Upright between a moving base plate and the motor end of a cross slide. Origin: slide's screw axis on the slide's end face; x back, y up, z outward; mm.

- Slide end: x −31 to 30, y ±80; M6 threads at x ±12.5, y ±45; a 4 mm pin at x 0, y 45; a 50 mm centring ring standing out 11.8.
- Motor outside: pilot 50 x 3, four M4 on a 70 circle.
- Base plate at y −190, foot room x −121 to −21: M6 from below, through 6.6 mm round holes, at x −109, −71, −33, z 7.5; a 4 mm pin, 4 high, at x −52, z 7.5; holes and pin shift together by ±1 along z with the slide's length.
- Sensor connector from outside: body 13 x 10 at x −5.5, y −66; M3 at ±10 along x.
- Cable bracket outside: M4 at x −45 and −27, y −115.5.
- Load: 200 N down; 300 N along z at the axis in an overrun.
- 60 a year.

Ring and motor pilot enter the same bore from opposite sides: 11.8 + 3 = 14.8 mm, so a 15 mm plate lets both seat without touching. The 50.02 mm bore runs straight through and lines up motor and screw.

Strength follows easily. An overrun of 300 N, 190 mm above the 100 x 15 foot, bends it by 15 MPa. Across the three nut holes, 11 mm up, 69 mm of the width are left, and it is 21 MPa.

The foot lies well ahead of the slide, so the outline leans back from a 100 mm foot to a 67 mm head, which covers the slide's whole end. The inner corners carry the cutter's 7 mm radius.

The ring centres the slide; its pin, in an upright slot, only stops it turning. At the foot a notch open to the inner face takes the base pin wherever the slide's length puts it. Threads cut in the foot couldn't follow as far: an M6 in a 6.6 mm hole has 0.3 mm each way, so at the full 1 mm the three screws would miss them by 0.7 mm. Each screw therefore rises through an 8 mm hole, which gives it 1 mm each way, into a loose M6 barrel nut, 10 x 12 mm, in a 10.2 mm cross hole. The nut slides along z with its screw, and at the full 1 mm its end is still 0.5 mm inside the plate's face.

The nuts go in from outside once the foot stands on its pin; a screwdriver in the slot of each turns its thread to the screw. An M6x20 reaches 14.4 mm above the foot: over 7 mm of thread, and clear of the cross hole's top at 16.1 mm. Tightened to 6 kN, a nut presses on its 70 mm² of seat with 86 MPa, and the overrun, which pulls at each screw with 57 N m / 6.5 mm / 3 = 2.9 kN, doesn't lift the foot.

It is milled from 6061-T6. Foot edge, notch, bore and slot are cut in one set-up to stay square.

CAD program (CadQuery, mm):

```python
"""Right side plate."""

import math
import cadquery as cq

PITCH = {3: 0.5, 4: 0.7}
CLEARANCE = {6: 6.6}
COUNTERBORE = {6: 10.6}
DOWEL_D = 4
DOWEL_SLIP = 4.6
DOWEL_FREE = 4.02
DOWEL_FLOAT = 2
LEAD_IN, BORE_LEAD_IN = 0.3, 0.5
POINT = 0.3  # height of a 118 degree drill point, in diameters


def both(*values):
    return [side * v for v in values for side in (-1, 1)]


def row(count, pitch, middle=0):
    return [middle + pitch * (k - (count - 1) / 2) for k in range(count)]


def grid(xs, ys):
    return [(x, y) for x in xs for y in ys]


AXIS_H = 30
CARRIAGE_H = 48
MOTOR_CIRCLE = 70
MOTOR_BOLT = MOTOR_CIRCLE / 2 * math.cos(math.radians(45))
SOCKET_OUT, SOCKET_UP, SOCKET_W, SOCKET_H, SOCKET_R, SOCKET_EARS = 21, 5.5, 10, 13, 3, 20
SLIDE_W = 160
GAUGE = 90
PILOT_BORE = 50.02
END_BOLTS, END_DOWELS = grid(both(12.5), both(45)), both(45)  # the dowels square each slide
SIDE_T = 15
Y_POSE = -17
Y_MIDDLE = 180
Y_AXIS_Z = 46
Y_FLOOR = Y_AXIS_Z - AXIS_H
CROSS_T = 12
FOOT_W = 100
FOOT_SCREWS = row(3, 38)
FOOT_DOWELS = both(19)
FOOT_HOLE, FOOT_NUT_BORE, FOOT_NUT_UP = 8, 10.2, 11  # M6 barrel nuts, 10 x 12, slide along z to meet the base plate's screws
CROSS_Z = Y_FLOOR + CARRIAGE_H
BRIDGE_Y = Y_MIDDLE + Y_POSE
X_AXIS_Z = 266
SET_BACK = 71
X_AXIS_Y = BRIDGE_Y + SET_BACK
SIDE_FOOT = CROSS_Z + CROSS_T - X_AXIS_Z
SIDE_FRONT, SIDE_CHAMFER, FRONT_KNEES, REAR_KNEES, KNEE_R = -37, 10, (-120, -31), (-139, -90), 7
LINK_H = 22
Y_CHAIN_END = (210, 147.5)
BRACKET_T = 3
SHELF_FROM = 4
Y_BRACKET_AT = (Y_CHAIN_END[0] + SHELF_FROM, Y_CHAIN_END[1] - LINK_H / 2 - BRACKET_T)
Y_BRACKET_SCREWS = [(-25, 17), (-7, 17)]
SIDE_SOCKET = (-SOCKET_UP, -GAUGE / 2 - SOCKET_OUT)


def tapped(m, spots, depth):
    """Blind tapped holes, with room under the tap, down from the plate's outer face."""
    core = (m - PITCH[m]) / 2
    drilled = depth + 2 * PITCH[m]
    hole = (
        cq.Workplane("XZ")
        .polyline([(0, 0), (m / 2, 0), (m / 2, -depth), (core, -depth), (core, -drilled), (0, -drilled - 2 * POINT * core)])
        .close()
        .revolve(360, (0, 0, 0), (0, 1, 0))
        .val()
    )
    return cq.Workplane("XY", origin=(0, 0, SIDE_T)).pushPoints(spots).eachpoint(lambda loc: hole.moved(loc), True)


def dowel_slot(x, y, run, depth):
    """Milled slot, in which a pin is free along y."""
    mouth = cq.Workplane("XY", origin=(x, y, 0))
    lead_in = mouth.slot2D(run + DOWEL_FREE + 2 * LEAD_IN, DOWEL_FREE + 2 * LEAD_IN, 90).extrude(LEAD_IN, taper=45)
    return mouth.slot2D(run + DOWEL_FREE, DOWEL_FREE, 90).extrude(depth).union(lead_in)


# Drawn about the X screw's axis: x to the rear, y up, z to the right.
toe, heel, top = -SET_BACK - FOOT_W / 2, -SET_BACK + FOOT_W / 2, SLIDE_W / 2
hollows = [(heel, REAR_KNEES[0]), (SIDE_FRONT, FRONT_KNEES[1])]
outline = [
    (toe, SIDE_FOOT), (heel, SIDE_FOOT), hollows[0], (AXIS_H, REAR_KNEES[1]), (AXIS_H, top), (SIDE_FRONT + SIDE_CHAMFER, top),
    (SIDE_FRONT, top - SIDE_CHAMFER), hollows[1], (toe, FRONT_KNEES[0]),
]

# The centring ring enters the pilot bore from one side, the motor from the other.
plate = (
    cq.Workplane("XY")
    .polyline(outline)
    .close()
    .moveTo(0, 0)
    .circle(PILOT_BORE / 2)
    .extrude(SIDE_T)
    .edges("%CIRCLE")
    .chamfer(BORE_LEAD_IN)
)
knees = [cq.selectors.NearestToPointSelector((x, y, SIDE_T / 2)) for x, y in hollows]
plate = plate.edges(knees[0] + knees[1]).fillet(KNEE_R)  # the cutter's radius

socket = (
    cq.Workplane("XY")
    .box(SOCKET_H, SOCKET_W, SIDE_T, centered=(True, True, False))
    .edges("|Z")
    .fillet(SOCKET_R)
    .translate((*SIDE_SOCKET, 0))
)
plate = plate.cut(socket)

feet = [u - SET_BACK for u in FOOT_SCREWS]
bracket = [(Y_BRACKET_AT[0] + y - X_AXIS_Y, Y_BRACKET_AT[1] + z - X_AXIS_Z) for y, z in Y_BRACKET_SCREWS]
plate = (
    plate.copyWorkplane(cq.Workplane("XY", origin=(0, 0, SIDE_T)))
    .pushPoints(END_BOLTS)
    .cboreHole(CLEARANCE[6], COUNTERBORE[6], 9)
    .pushPoints(bracket)
    .hole(4)
    .pushPoints([(x, SIDE_FOOT + FOOT_NUT_UP) for x in feet])
    .hole(FOOT_NUT_BORE)
    .copyWorkplane(cq.Workplane("XZ", origin=(0, SIDE_FOOT, SIDE_T / 2)))
    .pushPoints([(x, 0) for x in feet])
    .hole(FOOT_HOLE, FOOT_NUT_UP)  # ends in the nut's hole
)

# The plate is centred and pinned on the slide, and a notch in its foot finds a pin wherever the slide's length puts it.
plate = plate.cut(dowel_slot(0, END_DOWELS[1], DOWEL_FLOAT, DOWEL_SLIP))
plate = plate.cut(
    dowel_slot(FOOT_DOWELS[1] - SET_BACK, SIDE_FOOT + DOWEL_SLIP / 2, DOWEL_SLIP, (SIDE_T + DOWEL_D + DOWEL_FLOAT) / 2)
)

plate = plate.cut(tapped(4, grid(both(MOTOR_BOLT), both(MOTOR_BOLT)), 10.5))
plate = plate.cut(tapped(3, grid(row(2, SOCKET_EARS, SIDE_SOCKET[0]), [SIDE_SOCKET[1]]), 8))

result = plate
```
